Inside the tall sheet cover of a machining centre's head, this part ties the cover's front to the top of the cast head, which moves up and down at up to 0.6 m/s. With the spindle's axis as datum, the front sheet's inner face is 143 mm ahead, and its two side returns, 141 mm to the left and 303 mm to the right, run back to 105 mm ahead; the head's front wall offers a flat top from 130 to 110 mm ahead, straight for 75 mm to each side, and a plate of the tool release begins 75 mm ahead. The part carries about half of the cover, 2.3 m² of 2 mm steel sheet or 36 kg, so 180 N, and 120 are needed a year.

The cover's front stands 13 mm clear of the head, and something has to bridge that gap and carry 180 N. A flat strip of 3 mm S235 is enough, laser cut to 444 × 38 mm.

It fills the width between the two side returns and ends level with their rear edges. It can therefore be welded to the front sheet and to both returns, and it also holds the thin front square. It is powder coated together with the front after welding.

Two M8 screws, 65 mm to each side of the spindle's axis, go down into the middle of the head's 20 mm wall. Further out the wall's corner curves away.

The load bends the strip over the 13 mm gap: 180 × 13 = 2340 N mm. Over the 150 mm that lie on the straight front edge of the head this makes about 10 N/mm², so the strip needs no bent edge.

The part in FreeCAD (millimetres):

```python
"""Head cover front bracket."""

import FreeCAD as App
import Part
from FreeCAD import Vector

SHEET = 2


def wide(width, middle=0):
    return middle - width / 2, middle + width / 2


CLEARANCE = {3: 3.4, 4: 4.5, 5: 5.5, 6: 6.6, 8: 9, 10: 11, 12: 13.5, 16: 17.5, 20: 22}  # ISO 273, medium

HEAD_TOP = 545
HEAD_FRONT = -130
HOOD_X = (-145, 307)
HOOD_Y = (-145, 400)
HOOD_INSIDE = (HOOD_X[0] + SHEET, HOOD_X[1] - SHEET)
HOOD_BRACKET = 3
HOOD_FRONT_SCREWS = [Vector(x, HEAD_FRONT + 10, HEAD_TOP) for x in wide(130)]

(left, right), front = HOOD_INSIDE, HOOD_Y[0] + SHEET
bracket = Part.makeBox(right - left - 2 * SHEET, 38, HOOD_BRACKET, Vector(left + SHEET, front, HEAD_TOP))
upright = [e for e in bracket.Edges if e.BoundBox.ZLength > HOOD_BRACKET / 2]
bracket = bracket.makeFillet(3, upright)

# Clearance holes
holes = [Part.makeCylinder(CLEARANCE[8] / 2, HOOD_BRACKET, point) for point in HOOD_FRONT_SCREWS]
bracket = bracket.cut(holes)

result = bracket
Part.show(result)
```
